A carriage slides on an upright 25 h6 column, hardened and lightly oiled, and this part sets where it stops. It must clamp at any height with one hex key, without marking the column. A rubber ring of 24 mm bore and 6 mm cord, stretched on the column, lies against its end face and passes on a landing of about 2.4 kN along the column. A 3 mm rope runs parallel to the column, 35 mm from its axis, and must stay clear. Height is lost from the stroke, so 20 mm is the most it may take. Each stand has two, which makes 300 a year.

The stop must hold more than 2.4 kN by friction alone, anywhere on an oiled column. A set screw would mark the shaft, so the collar is slit and drawn shut round it. One M4 screw of class 12.9 at 4 N m pulls with about 5 kN; round the bore that gives 5 kN x 2π x 0.1 = 3.1 kN of grip. The margin is small and needs a test.

It is turned from 6061-T6 bar, 40 mm across and 15 mm high, so its face backs the rubber ring nearly all round and it clears the rope. The bore is 25.03 mm and the slit 1 mm. The screw crosses the slit 15.75 mm from the axis, which leaves about 1 mm of metal towards the bore and 2 mm outside. Its head sits in a counterbore with a spot face round it for the key, and the far half is tapped, so no nut is needed.

The model, in CadQuery:

```python
"""Stop collar."""

import cadquery as cq

CLEARANCE = {4: 4.5, 5: 5.5, 6: 6.6, 8: 9.0, 10: 11.0}  # ISO 273 medium
COUNTERBORE = {4: (8, 5), 5: (10, 5.5), 6: (11, 6.5), 8: (15, 9)}  # diameter and depth for ISO 4762 heads
EDGE = 0.5  # lead-in of seats, break of edges
COLUMN_SEAT = 25.03  # slip fit on the columns
COLLAR_D, COLLAR_H, COLLAR_EDGE = 40, 15, 1
COLLAR_SLIT, COLLAR_SCREW_X, COLLAR_SEAT_Y = 1, 15.75, -7.5  # an M4 across the slit draws the collar shut
COLLAR_SPOT_D, COLLAR_SPOT_Y = 21, -14.3  # spot face round its counterbore, for the driver

collar = (
    cq.Workplane("XY")
    .circle(COLLAR_D / 2)
    .extrude(COLLAR_H)
    .edges("%CIRCLE")
    .chamfer(COLLAR_EDGE)
    .faces(">Z")
    .workplane()
    .hole(COLUMN_SEAT)
    .faces("<Z or >Z")
    .edges(cq.selectors.RadiusNthSelector(0))
    .chamfer(EDGE)
)
collar = collar.cut(
    cq.Workplane("XY").box(COLLAR_D / 2, COLLAR_SLIT, COLLAR_H, centered=(False, True, False))
)

screw = cq.Workplane("XZ", origin=(COLLAR_SCREW_X, -COLLAR_D / 2, COLLAR_H / 2))
collar = (
    collar.copyWorkplane(screw)
    .hole(COLLAR_SPOT_D, COLLAR_D / 2 + COLLAR_SPOT_Y)
    .copyWorkplane(screw)
    .cboreHole(CLEARANCE[4], COUNTERBORE[4][0], COLLAR_D / 2 + COLLAR_SEAT_Y, COLLAR_D / 2)
    .copyWorkplane(screw)
    .hole(4, COLLAR_D)
)

result = collar
```
